Design the fixed half of the joint on which a drone's rotor arm folds. Datum: the pivot axis at mid-height, with a along the open arm and b toward the side it folds to.

- Side beam: its flat face lies 64 mm behind the pivot, and the open arm stands 40° from that face's normal. The beam has four M8 clearance holes at ±15 mm along and ±19 mm up, two 8 mm dowel seats at ±30 mm up, and a 26 mm lead hole in the middle.
- Arm: 69.8 mm high over its bushes, on a 12 mm pin. It folds 130°, until parallel to the beam's face.
- Stop: an M8 bolt with a 20 mm pad at a = 28 meets the arm's flank at b = −20. It is set and jammed from behind, and takes 2 kN.
- Lock lever: 69 mm high, on a 10 mm pin at a = 58, b = −46.5.

The rotor lifts 570 N at 1,005 mm. Each aircraft has four joints, two of them mirrored: 1,200 a year. Mass matters.

The arm puts 573 N·m into the joint, so I use a clevis milled from 7075-T6. It is 94 mm high with a 70 mm gap, which leaves two 12 mm ears. Their middles are 82 mm apart, so each takes 7 kN from the pin, or about 51 MPa in its hole.

Everything is symmetrical about mid-height. Turned over, the same piece serves the mirrored corners.

The foot is 14 mm thick. The back is open except for a post 14 mm wide and 30 mm deep, which carries the stop bolt's thread. With 2 kN in the middle of its 70 mm span, the post sees about 39 MPa beside the thread. A 9 mm counterbore behind gives access to the jam screw.

Pockets 10 mm deep leave 2 mm webs between ribs of about 4 mm, with full thickness round the pins. Inside corners are 10.5 mm in the fork and 3.5 mm in the pockets, so that ordinary cutters reach them.

The model, in build123d:

```python
"""Hinge root."""

import math
from collections import namedtuple
from build123d import *

HINGE_U = 296
BEAM_OUT = 232
PORT_V = 15
PORT_W = 19
CABLE_BORE = 26
DOWEL_D = 8
DOWEL_W = 30
OPEN = 40
ROOT_H, ROOT_GAP, ROOT_POCKET = 94, 70, 10
FOOT_BACK, FOOT_FACE, FOOT_SIDES = BEAM_OUT - HINGE_U, -50, (-26, 30)
STOP_B, STOP_WALL, STOP_END, GAP_R = -20, -32, 35, 10.5
ROOT_WINDOW = (-20, 21)  # the back is open but for a post, which carries the stop
ROOT_PLAN = [(70, -6), (50, 14), (17, 32), (-42, 26), (-84, 21), (-84, -62), (62, -62), (70, -54)]
ROOT_POCKETS = [[(-63, -15), (-50, -31), (-40, -31), (-40, 18)], [(-36, -31), (-17, -31), (-17, -7), (-36, -7)], [(-36, -3), (-17, -3), (-17, 24), (-36, 22)],
                [(-13, 15), (14, 15), (14, 27), (-13, 24)], [(18, -1), (42, -1), (42, 13), (18, 26)], [(18, -21), (42, -21), (42, -5), (18, -5)],
                [(46, -16), (66, -16), (66, -8), (46, 12)], [(46, -38), (66, -38), (66, -20), (46, -20)], [(-46, -35), (-27, -58), (-17, -58), (-17, -35)],
                [(-13, -58), (24, -58), (24, -35), (-13, -35)], [(32, -58), (42, -58), (42, -25), (32, -25)],
                [(-13, -31), (4, -31), (14, -22), (14, -15), (-13, -15)], [(-80, 17), (-80, 2), (-66, -13), (-43, 22)]]
PIVOT_D = 12
PIN_D = 10
LEVER_PIN = (58, -46.5)
STOP_A = 28
JAM_SUNK = 6
Bore = namedtuple("Bore", "at along d depth kind blind", defaults=["drill", 0])  # kind: drill, flat, ream or tap; blind: how much deeper the core hole goes
LEAD_IN = 0.5
THREAD_PITCH = {3: 0.5, 4: 0.7, 5: 0.8, 6: 1, 8: 1.25}
DOWN = (0, 0, -1)
SIDES = (-1, 1)


def four(x, y): return [(i * x, j * y) for i in SIDES for j in SIDES]


def yz(x): return Plane.YZ.offset(x)


def box(x0, x1, y0, y1): return [(x0, y0), (x1, y0), (x1, y1), (x0, y1)]


def disc(d, plane=Plane.XY, at=(0, 0)): return plane * Pos(*at) * Face(Wire.make_circle(d / 2))


def anticlockwise(points): return points if sum(p[0] * q[1] - q[0] * p[1] for p, q in zip(points, points[1:] + points[:1])) > 0 else points[::-1]


def outline(points, plane=Plane.XY, r=0):
    """A sketch through the points, its corners rounded by r or by a point's own third number."""
    points, corners = anticlockwise(list(points)), []
    for before, p, after in zip(points[-1:] + points[:-1], points, points[1:] + points[:1]):
        at, radius = Vector(p[:2]), p[2] if len(p) > 2 else r
        a, b = (Vector(before[:2]) - at).normalized(), (Vector(after[:2]) - at).normalized()
        half = math.acos(max(-1, min(1, a.dot(b)))) / 2
        if radius <= 0 or half > 1.569:
            corners.append([at])
        else:
            reach = radius / math.tan(half)
            corners.append([at + a * reach, at + (a + b).normalized() * (radius / math.sin(half) - radius), at + b * reach])
    edges = []
    for corner, following in zip(corners, corners[1:] + corners[:1]):
        edges += [Edge.make_three_point_arc(*corner)] if len(corner) == 3 else []
        edges += [Edge.make_line(corner[-1], following[0])] if (corner[-1] - following[0]).length > 1e-5 else []
    return plane * Face(Wire(edges))


def bores(holes):
    """What the drills take out. A tapped hole stands at its major diameter, and a reamed one has a lead-in."""
    def profile(h):
        r, core = h.d / 2, (h.d - THREAD_PITCH.get(h.d, 0)) / 2
        if h.kind == "ream":
            return [(0, 0), (r + LEAD_IN, 0), (r, LEAD_IN), (r, h.depth - LEAD_IN), (r + LEAD_IN, h.depth), (0, h.depth)]
        return [(0, 0), (r, 0), (r, h.depth), *[(core, h.depth), (core, h.depth + h.blind)] * bool(h.blind), (0, h.depth + h.blind)]
    return [Plane(h.at, z_dir=h.along) * Solid.revolve(outline(profile(h), Plane.XZ), 360, Axis.Z) for h in holes]


OPEN_AXES = Plane.XY.rotated((0, 0, -OPEN))  # a and b in the root, whose own x points out from the side beam
ROOT_PINS = [Bore(tuple(OPEN_AXES.from_local_coords((*p, ROOT_H / 2))), DOWN, d, ROOT_H, "ream") for p, d in (((0, 0), PIVOT_D), (LEVER_PIN, PIN_D))]
ROOT_FOOT = [Bore((FOOT_BACK, m, z), (1, 0, 0), 8.5, FOOT_FACE - FOOT_BACK) for m, z in four(PORT_V, PORT_W)]
ROOT_DOWELS = [Bore((FOOT_BACK, 0, up * DOWEL_W), (1, 0, 0), DOWEL_D, FOOT_FACE - FOOT_BACK + 1, "ream") for up in SIDES]
ROOT_BACK = ROOT_PLAN[-2][1]
ROOT_STOP = [Bore(tuple(OPEN_AXES.from_local_coords((STOP_A, b, 0))), tuple(OPEN_AXES.y_dir), *size)
             for b, size in ((ROOT_BACK, (9, JAM_SUNK, "flat")), (ROOT_BACK + JAM_SUNK, (8, STOP_WALL - ROOT_BACK - JAM_SUNK, "tap")))]

with BuildPart() as root:
    extrude(outline(ROOT_PLAN, OPEN_AXES), ROOT_H / 2, both=True)
    split(bisect_by=yz(FOOT_BACK), keep=Keep.TOP)
    for y, x in zip(FOOT_SIDES, (FOOT_FACE, FOOT_BACK)):
        extrude(outline(box(y, 120, -ROOT_GAP / 2, ROOT_GAP / 2), yz(x), GAP_R), 150, mode=Mode.SUBTRACT)
    for a, b in (((0, 120), STOP_WALL), ((STOP_END, 120), -80), (ROOT_WINDOW, -80)):  # the face of the post that stops the open arm, the lever's fork, and the window
        across = Plane(OPEN_AXES.from_local_coords((0, b, 0)), x_dir=OPEN_AXES.x_dir, z_dir=OPEN_AXES.y_dir)
        extrude(outline(box(*a, -ROOT_GAP / 2, ROOT_GAP / 2), across, GAP_R), STOP_B - b if a == ROOT_WINDOW else 150, mode=Mode.SUBTRACT)
    for up in SIDES:
        face = OPEN_AXES.offset(up * ROOT_H / 2)
        extrude([outline(pocket, face, 3.5) for pocket in ROOT_POCKETS], ROOT_POCKET, dir=(0, 0, -up), mode=Mode.SUBTRACT)
    extrude(disc(CABLE_BORE, yz(FOOT_BACK)), FOOT_FACE - FOOT_BACK, mode=Mode.SUBTRACT)
    add(bores(ROOT_PINS + ROOT_FOOT + ROOT_DOWELS + ROOT_STOP), mode=Mode.SUBTRACT)

result = root.part
```
